Behind the body tub of a slope mower, the engine's flanks and tail need a rail against knocks, which also carries the outer side of the fuel tank's tray. Measure x from the middle plane, y rearward and z up from the axle. The tub's sides have their outer faces at x = ±345 and end at y = 250. The engine plate's top lies at z = 132, out to x = ±195 and back to y = 700. The tray spans x = -392 to -180 and y = 256 to 650, and takes its height from this part; its outer side brings 500 N on a jolt. Spiked rollers turn beyond x = ±444. At x = 0 the handlebar post curves up behind, its inner surface an arc of 60 mm radius about y = 660, z = 187. It is hosed down often; 100 are needed a year.

One bent tube does both jobs without a joint at the corners. I take 30 × 2 mm in mild steel, which bends and welds easily. Its legs lie along the outside of the tub, centred at x = ±360, and overlap it by 60 mm for the welds. That leaves 69 mm to the rollers.

The tube rests on the engine plate at the rear, so its top gives the tray a level seat at z = 162. The rear run is centred at y = 675: still on the plate, and 2 mm clear of the post's bend.

With 500 N in the middle of a 425 mm leg, bending is 53 Nm / 1,155 mm³ = 46 MPa, well under 235. Both corners have the same 75 mm radius, 2.5 times the diameter, so one bending tool makes the hoop.

Left open, both front ends would let in water from the hose, and the tube would rust from inside. So once the hoop is welded in and painted, I close each end with a pressed-in rubber plug for 30 mm tube, 26 mm bore.

The model, in build123d:

```python
"""Guard hoop."""

from build123d import *

FLOOR_Z = 130
TUB_T = 3
TUB_HALF = 345
RAIL_TOP = FLOOR_Z - TUB_T
DECK_T = 5
DECK_Z = RAIL_TOP + DECK_T
HOOP_D, HOOP_Y, HOOP_R, TUBE_T = 30, 675, 75, 2
HOOP_PATH = [(x * (TUB_HALF + HOOP_D / 2), y, DECK_Z + HOOP_D / 2) for x, y in ((-1, 190), (-1, HOOP_Y), (1, HOOP_Y), (1, 190))]


def bent_tube(points, d, wall, r):
    with BuildLine() as path:
        FilletPolyline(*points, radius=r)
    with BuildSketch(Plane(points[0], z_dir=Vector(points[1]) - Vector(points[0]))) as section:
        Circle(d / 2)
        if wall:
            Circle(d / 2 - wall, mode=Mode.SUBTRACT)
    sweep(section.sketch, path.line)


with BuildPart() as part:
    bent_tube(HOOP_PATH, HOOP_D, TUBE_T, HOOP_R)  # after painting, a rubber plug closes each end

result = part.part
```
